- Job: keep coolant out between a feedback connector and the rear cover of a servo motor (IP65).
- All positions are from the connector's centre line, which lies 18 mm above the cover's lower edge.
- Connector: flange 35 mm square, corner radius 3.5 mm, with a round back 25.4 mm across that passes through the gasket. Four M3 screws on a 27 mm square clamp it.
- Cover: a flat machined face about 37 mm wide, with a 26.9 mm hole for the connector's back.
- Nothing but this part limits how close the two faces come.
- Coolant and oil mist; the cover is warm in use.
- 3,000 a year.

Both faces are flat and the screws sit close to the hole, so a thin flat gasket is enough. Nitrile sheet resists coolant and oil, and a steel-rule die cuts it without a mould.

The sheet is 1 mm thick. I allow for 15% squeeze, to 0.85 mm; thin rubber keeps the connector from rocking when its plug is pulled.

The 25.9 mm bore clears the connector's back by 0.25 mm all round, so the back centres the gasket. Between the cover's hole and the flange's edge, about 4 mm of rubber is clamped at the narrowest place. The screw holes are 3.4 mm and lie outside the sealing ring, with 4.4 mm of rubber between them and the bore.

The outside is 36 mm square: it shows 0.5 mm round the flange, and just reaches the cover's lower edge.

The model, in OpenSCAD:

```openscad
// Signal gasket.

$fn = 96;

clearance_m3 = 3.4;
signal_z = 18;
shell_gasket_t = 1;
shell_holes = 27;
shell_rear = 25.4;
shell_corner = 3.5;

side = 2 * signal_z;
bore = shell_rear + 0.5;
eps = 0.01;

module rounded_square(side, r) {
    offset(r = r)
        square(side - 2 * r, center = true);
}

module shell_gasket(side, bore, holes) {
    difference() {
        linear_extrude(height = shell_gasket_t)
            rounded_square(side, shell_corner);

        translate([0, 0, -eps])
            cylinder(d = bore, h = shell_gasket_t + 2 * eps);

        for (x = [-1, 1], y = [-1, 1])
            translate([x * holes / 2, y * holes / 2, -eps])
                cylinder(d = clearance_m3, h = shell_gasket_t + 2 * eps);
    }
}

shell_gasket(side, bore, shell_holes);
```
